Needed 60,000 times a year, this case closes the left end of a floor robot's brush housing, amid hair and dust, and carries the motor and gears that turn the roller with up to 0.16 N m. In mm ahead of and above the roller's axis, the motor is at (34, 18), with a 10 mm boss and two M2.5 screws 16 apart, an idler of 34.4 diameter at (14.9, 10.8) on a 2 × 14 pin, and the last gear, 24 across, on the axis in an 8 × 16 × 5 ball bearing; the housing has a notch 20 wide, rounded about the axis and open below, and 2.9 mm screws at (33.5, -4.2) and (-27, -3.5). Outboard of the housing's end face, the gears lie between 2.5 and 12.3, a screwed cover follows, and the chassis leaves 17 for everything, with a roof 36 above the axis, toward which the module floats up by 5° about a pivot at (62, -5.4).

Hair must not reach the gears, so the case is a closed ABS tub, 12.75 mm deep. Its floor is 2 mm thick, its wall 1.7 mm at the rim, and it stands about 0.7 mm clear of the gears. With a 2 mm cover it stays inside the 17 mm.

The roller's bearing takes the most room, so I sink it through the floor into a hub that reaches 4.6 mm into the housing. The hub is 19.7 mm across and also locates the case in the 20 mm notch. Eight crush ribs, 15.92 mm across, grip the bearing as long as the moulding leaves them less than 0.07 mm over that size.

Two ears take the housing's screws, and three bosses on the outside of the wall take the cover's. The idler's pin is pressed only 1.45 mm deep, in a 6 mm pad, since there is no more depth; its other end needs the cover's support. The last gear loads its teeth with 0.16/0.0112 = 14 N.

The model, in OpenSCAD:

```openscad
// Brush gear case, in the robot's frame: x points outboard, y backward and z up from the floor.
// The housing's end face is at x = 64, and the roller's axis at y = 10, z = 20.

$fn = 96;
eps = 0.01;

THIN = 2;
DRAFT = 1;
DEEP_DRAFT = 0.6;
// thread-forming screws
PILOT = 1.75;
BOSS = 4.6;
CLEAR = 3.2;
SIDES = [1, -1];  // the two opposite ways from a centre
FINE = 0.6;
COARSE = 0.8;
PINION_N = 12;
MOTOR_SCREW = 8;
ROLLER = [10, 20];
HOUSING_X = [-101.5, 64];
BRUSH_MOTOR = [-24, 38];
BRUSH_WHEEL_N = 56;
BRUSH_PINION_N = 18;
BRUSH_GEAR_N = 28;
BRUSH_CASE_END = 76.8;
BRUSH_CASE_EARS = [[-23.5, 15.8], [37, 16.5]];
BRUSH_COVER_SCREWS = [[-29.5, 25], [14.5, 39.5], [26, 20]];

function polar(r, angle, about = [0, 0]) = [about.x + r * cos(angle), about.y + r * sin(angle)];

function dist(a, b) = norm([b.x - a.x, b.y - a.y]);

function bearing_of(a, b) = atan2(b.y - a.y, b.x - a.x);

function lean(high, draft) = high * tan(draft);

// The taut outline round circles [x, y, radius], listed anticlockwise.
function lobes(circles, grow = 0) =
    let (
        n = len(circles),
        steps = $fn / 2,
        normals = [for (k = [0 : n - 1])
            let (a = circles[k], b = circles[(k + 1) % n])
            bearing_of(a, b) - acos((a[2] - b[2]) / dist(a, b))]
    )
    [for (k = [0 : n - 1])
        let (
            start = normals[(k + n - 1) % n],
            sweep_angle = (normals[k] - start + 720) % 360
        )
        for (t = [0 : steps])
            polar(circles[k][2] + grow, start + sweep_angle * t / steps, circles[k])];

// The point ra from a and rb from b, on the right of the way from a to b.
function meeting(a, ra, b, rb) =
    let (d = dist(a, b))
    polar(ra, bearing_of(a, b) - acos((ra * ra + d * d - rb * rb) / (2 * ra * d)), a);

PIN_SEAT = 1.98;
BRUSH_PIN_X = HOUSING_X[1] + 1;

BRUSH_IDLER = meeting(ROLLER, COARSE * (BRUSH_PINION_N + BRUSH_GEAR_N) / 2,
                      BRUSH_MOTOR, FINE * (PINION_N + BRUSH_WHEEL_N) / 2);
BRUSH_MOTOR_PHASE = bearing_of(BRUSH_MOTOR, BRUSH_IDLER) + 90;
BRUSH_CASE_X = HOUSING_X[1] + 0.05;
BRUSH_GEAR_X = BRUSH_CASE_X + 2.5;

// The modules below work with y and z as the plan, and x as the height.

// A round boss, pin or hole, d across at z0; it narrows toward z1 by the taper.
module peg(d, at, z0, z1, taper = DRAFT) {
    high = abs(z1 - z0);
    end = d / 2 - lean(high, taper);
    translate([at.x, at.y, min(z0, z1)])
        cylinder(h = high, r1 = z1 > z0 ? d / 2 : end, r2 = z1 > z0 ? end : d / 2);
}

module boss(at, root, tip) {
    peg(BOSS, at, tip, root, -DEEP_DRAFT);
}

// A cored hole for a thread-forming screw, with its lead-in.
module pilot(at, mouth, floor_z) {
    r = PILOT / 2;
    translate(at)
        rotate_extrude()
            polygon([
                [0, mouth + eps],
                [r + 0.3, mouth + eps],
                [r + 0.3, mouth],
                [r, mouth - 0.4],
                [r - lean(mouth - floor_z, 0.55), floor_z],
                [0, floor_z]
            ]);
}

// For a 688 bearing: a drafted bore with eight straight crush ribs, which take up the moulding's scatter.
module bearing_seat(at, mouth, floor_z) {
    translate([at.x, at.y, floor_z])
        difference() {
            union() {
                cylinder(h = mouth - floor_z, r1 = 8.1, r2 = 8.2);
                translate([0, 0, mouth - floor_z - eps])
                    cylinder(h = 2 * eps, r = 8.2);
            }
            for (a = [0 : 45 : 315])
                rotate([0, 0, a])
                    rotate([90, 0, 0])
                        linear_extrude(2, center = true)
                            polygon([[7.96, -eps], [8.5, -eps], [8.5, 4.4], [7.96, 3.4]]);
        }
}

module motor_seat(at, phase, x) {
    peg(10.1, at, x - eps, x + THIN + eps, 0);
    for (s = SIDES)
        peg(2.8, polar(s * MOTOR_SCREW, phase, at), x - eps, x + THIN + eps, 0);
}

// The case's plan, grown at the top and drafted down to the bottom.
module brush_case_block(grow, top, bottom, taper) {
    circles = [[each BRUSH_MOTOR, 11.2], [each ROLLER, 12.7], [each BRUSH_IDLER, 17.9]];
    hull() {
        translate([0, 0, top - eps])
            linear_extrude(eps)
                polygon(lobes(circles, grow));
        translate([0, 0, bottom])
            linear_extrude(eps)
                polygon(lobes(circles, grow - lean(top - bottom, taper)));
    }
    peg(2 * (17.9 + grow), BRUSH_IDLER, top, bottom, taper);
}

module ear(at, hub, x) {
    translate([0, 0, x])
        linear_extrude(THIN)
            hull() {
                translate(at) circle(3.8);
                translate(hub) circle(8);
            }
}

module brush_gear_case() {
    x = BRUSH_CASE_X;
    difference() {
        union() {
            difference() {
                union() {
                    brush_case_block(1.7, BRUSH_CASE_END, x, -DEEP_DRAFT);
                    ear(BRUSH_CASE_EARS[0], BRUSH_IDLER, x);
                    ear(BRUSH_CASE_EARS[1], ROLLER, x);
                }
                brush_case_block(0, BRUSH_CASE_END + eps, x + THIN, DEEP_DRAFT);
            }
            for (at = BRUSH_COVER_SCREWS)
                boss(at, x, BRUSH_CASE_END);
            peg(19.7, ROLLER, x + 1, x - 4.6);
            peg(6, BRUSH_IDLER, x, BRUSH_GEAR_X - 0.1, 0);
        }
        for (at = BRUSH_COVER_SCREWS)
            pilot(at, BRUSH_CASE_END, x + THIN);
        peg(PIN_SEAT, BRUSH_IDLER, BRUSH_PIN_X, BRUSH_CASE_END, 0);
        bearing_seat(ROLLER, x + THIN, x - 3);
        peg(13.6, ROLLER, x - 5, x, 0);
        for (at = BRUSH_CASE_EARS)
            peg(CLEAR, at, x - eps, x + THIN + eps, 0);
        motor_seat(BRUSH_MOTOR, BRUSH_MOTOR_PHASE, x);
    }
}

rotate([90, 0, 90])
    brush_gear_case();
```
